In a robot's forearm three shafts run inside one another, and this is the middle one, carrying up to 25 N m at about 2,200 rpm from a gear at the rear to the wrist 698 mm ahead; 1,000 are needed a year. From its rear end, a keyed gear with a 29.98 mm bore sits at 0 to 19 mm on a 6 by 6 by 16 mm key, and a ball bearing of 30 mm bore at 25 to 32 mm; the front 25 mm slides blind into a socket for 38 spline teeth of module 0.8, as the forearm grows with heat. The outer shaft leaves 38 mm and a turning sleeve just ahead of it 36 mm, and a 16 mm inner shaft at 3,420 rpm needs a needle bearing, 22 mm outside and 16 mm long, starting 230 mm from the front end.

Between a 16 mm shaft and a 38 mm bore I leave 2 mm of air on each side, which gives a body 34 mm outside with a 20 mm bore. It clears the 36 mm sleeve by 1 mm. It is turned from C45, hobbed at the front, and induction hardened on the spline, which slides under load.

The rear journal is 30.01 mm. Gear and bearing are pressed on, and the bearing stops at the 34 mm shoulder at 32 mm. The key's seat leaves only 1.5 mm of wall beneath it, the thinnest place.

To reach the needle bearing's seat, the front is drilled to 22.5 mm for 228 mm, and the seat is reamed to 21.98 mm behind it. The bearing then slides freely until its last stretch.

Behind the spline a 28.2 mm groove lets the hob run out. With the drilled bore this is the weakest full ring: 25 N m / 2,620 mm³ = 10 MPa. A 2 mm chamfer on the tip finds the hidden socket.

The part in CadQuery (millimetres):

```python
"""B drive tube."""

import math
import cadquery as cq

LEAD = 0.5
DRILL_POINT = 140
BACKLASH, PRESSURE_ANGLE = 0.04, 20  # off the teeth of each gear, whose flanks are ground or lapped after hardening
BEARING_FIT = 0.01  # The interference of a bearing's ring: k5 to m5

KEY_WIDTH, KEY_LENGTH, KEY_SUNK = 6, 16, 3.5
BEARING_6806_WIDTH = 7
NEEDLE_BEARING_OUTSIDE, NEEDLE_BEARING_WIDTH = 22, 16  # HK1616-2RS
B_TUBE_START = 198
B_TUBE_END = 896
R_TUBE_START = 219
B_TUBE_BORE, B_TUBE_OUTSIDE, B_TUBE_WIDTH = 20, 30, B_TUBE_END - B_TUBE_START
B_TUBE_BODY = 34
SEAL_LEAD = 4
SLIDING_END, SPLINE_LENGTH, SPLINE_MODULE = 42, 28, 0.8
SPLINE_TEETH = 38
NEEDLE_DEPTH = 230
B_TUBE_KEY = 10
R_TUBE_BEARING = 4


def turned(profile):
    return cq.Workplane("XZ").polyline(profile).close().revolve(360, (0, 0), (0, 1))


def drill_tip(diameter):
    return diameter / 2 / math.tan(math.radians(DRILL_POINT / 2))


def end_hole(diameter, depth, drill):
    """The room of a hole from the front end of the tube, with the tip that its drill leaves."""
    end = B_TUBE_WIDTH
    return turned([(0, end - depth - drill_tip(drill)), (diameter / 2, end - depth), (diameter / 2, end), (0, end)])


def flank_point(module, teeth, radius):
    """A point on the involute flank of a tooth gap that is centred on x."""
    pitch = module * teeth / 2
    pressure = math.radians(PRESSURE_ANGLE)
    roll = math.acos(min(1, pitch * math.cos(pressure) / radius))
    angle = math.pi / 2 / teeth + BACKLASH / 2 / pitch + math.tan(roll) - roll - math.tan(pressure) + pressure
    return radius * math.cos(angle), radius * math.sin(angle)


def tooth_gaps(module, teeth, start, end):
    """All gaps of a spur gear; a tooth stands on x."""
    pitch = module * teeth / 2
    flank = [flank_point(module, teeth, pitch + module * k) for k in (-1.25, -0.7, 0.1, 1.2)]
    other = [(x, -y) for x, y in flank]
    gap = (
        cq.Workplane("XY", origin=(0, 0, start - 1))
        .moveTo(*flank[1])
        .lineTo(*flank[0])
        .lineTo(*other[0])
        .lineTo(*other[1])
        .threePointArc(other[2], other[3])
        .lineTo(*flank[3])
        .threePointArc(flank[2], flank[1])
        .close()
        .extrude(end - start + 2)
        .val()
    )
    return cq.Compound.makeCompound(
        [gap.rotate((0, 0, 0), (0, 0, 1), (k + 0.5) * 360 / teeth) for k in range(teeth)]
    )


# Wheel and bearing are pressed onto the rear journal, against the shoulder; the front end slides into the wrist.
tight = (B_TUBE_OUTSIDE + BEARING_FIT) / 2
journal = R_TUBE_START + R_TUBE_BEARING + BEARING_6806_WIDTH - B_TUBE_START
tip = SPLINE_MODULE * (SPLINE_TEETH + 2) / 2
neck = B_TUBE_WIDTH - SLIDING_END
spline_start = B_TUBE_WIDTH - SPLINE_LENGTH
# The groove behind a spline in which the hob runs out
groove = SPLINE_MODULE * (SPLINE_TEETH - 2.75) / 2

profile = [
    (B_TUBE_BORE / 2, 0),
    (tight - LEAD, 0),
    (tight, LEAD),
    (tight, journal),
    (B_TUBE_BODY / 2, journal),
    (B_TUBE_BODY / 2, neck - SEAL_LEAD),
    (tip, neck),
    (groove, neck),
    (groove, spline_start),
    (tip, spline_start),
    (tip, B_TUBE_WIDTH - 2),
    (tip - 2, B_TUBE_WIDTH),
    (B_TUBE_BORE / 2, B_TUBE_WIDTH),
]

key_seat = (
    cq.Workplane("YZ", origin=(B_TUBE_OUTSIDE / 2 - KEY_SUNK, 0, B_TUBE_KEY))
    .slot2D(KEY_LENGTH, KEY_WIDTH, 90)
    .extrude(KEY_SUNK + 1)
)

way = NEEDLE_BEARING_OUTSIDE + 0.5
bearing_way = end_hole(way, NEEDLE_DEPTH - 2, way)

# The seat is drilled 0.15 smaller and 1 deeper, then reamed
seat = NEEDLE_BEARING_OUTSIDE - 0.02
bearing_seat = end_hole(seat, NEEDLE_DEPTH + NEEDLE_BEARING_WIDTH + 1 + 1, seat - 0.15)

result = (
    turned(profile)
    .cut(cq.Workplane(obj=tooth_gaps(SPLINE_MODULE, SPLINE_TEETH, spline_start, B_TUBE_WIDTH)))
    .cut(key_seat)
    .cut(bearing_way)
    .cut(bearing_seat)
)
```
